The first gear of a toy's drive sits on the motor's shaft and turns a face gear at right angles.

Take the motor's front face as datum. The shaft is 2 mm thick, ends at 8.5 mm, and has a knurl 2.06 mm across from 2.6 to 8 mm. A bearing boss stands out 1.6 mm round it. The face gear has 30 teeth of module 0.5 with 20° flanks. Its axis crosses the shaft's at 12 mm, its teeth lie between radii of 7.2 and 8.4 mm, and their roots are 3.125 mm from the shaft's axis. A hub of 4.2 mm diameter stands in the middle of the face gear, level with the pinion's teeth.

The ratio is 3:1. The motor runs at 8,000 rpm and stalls at 4 mN m. The gears are greased. Yearly need: 200,000.

A ratio of 3:1 against 30 teeth gives 10 teeth of module 0.5, 5 mm on the pitch circle. The stalled motor loads them with only 4 / 2.5 = 1.6 N, so moulded acetal is strong enough.

Pressing it on needs no fastener. The bore is 1.97 mm, 5.9 mm deep and blind, so the shaft's end sets the position and the knurl bites along its length. About 0.86 mm of wall remains between bore and tooth root.

The closed end is 0.8 mm thick and takes the gate. The pinion then reaches from 2.6 to 9.3 mm, which covers the whole ring of face teeth. It stays 1 mm clear of the motor's boss and 0.6 mm short of the face gear's hub.

CAD program (CadQuery, mm):

```python
"""Motor pinion. Its closed end lies on z = 0; the motor's shaft bottoms in it."""

import math
import cadquery as cq

PRESS_BORE = 1.97
LEAD_IN = 0.3
PRESSURE_ANGLE = 20
FINE, FINE_BACKLASH = 0.5, 0.12
MOTOR_PINION = 10
BLIND_END = 0.8
MOTOR_PINION_Z = 2.6
MOTOR_SHAFT_OUT = 8.5


def toward(way, length):
    return length * math.cos(math.radians(way)), length * math.sin(math.radians(way))


def involute(angle):
    return math.tan(angle) - angle


def spur(teeth, module, backlash, addendum=0.9, rounding=0.18):
    """The outline of a spur gear with rounded tips; a tooth lies on +x."""
    pitch, angle = module * teeth / 2, math.radians(PRESSURE_ANGLE)
    base, root, tip = pitch * math.cos(angle), pitch - 1.25 * module, pitch + addendum * module
    foot, shoulder = max(base, root), tip - rounding * module
    middle = (foot + shoulder) / 2

    def half(r):
        return math.degrees(
            (math.pi * module - backlash) / (4 * pitch) + involute(angle) - involute(math.acos(min(base / r, 1)))
        )

    def flank(r, way, k):
        return toward(360 * k / teeth + way * half(r), r)

    low = root if foot - root > 0.25 * module else foot
    outline = cq.Workplane("XY").moveTo(*flank(low, -1, 0))
    for k in range(teeth):
        if low < foot:
            outline = outline.lineTo(*flank(foot, -1, k))
        outline = (
            outline.threePointArc(flank(middle, -1, k), flank(shoulder, -1, k))
            .threePointArc(toward(360 * k / teeth, tip), flank(shoulder, 1, k))
            .threePointArc(flank(middle, 1, k), flank(foot, 1, k))
        )
        if low < foot:
            outline = outline.lineTo(*flank(low, 1, k))
        outline = outline.threePointArc(
            toward(360 * (k + 0.5) / teeth, root - 0.05 * module), flank(low, -1, k + 1)
        )
    return outline.close()


deep = MOTOR_SHAFT_OUT - MOTOR_PINION_Z
result = (
    spur(MOTOR_PINION, FINE, FINE_BACKLASH)
    .extrude(BLIND_END + deep)
    .faces(">Z")
    .workplane(origin=(0, 0, 0))
    .cskHole(PRESS_BORE, PRESS_BORE + 2 * LEAD_IN, 90, depth=deep)
)
```
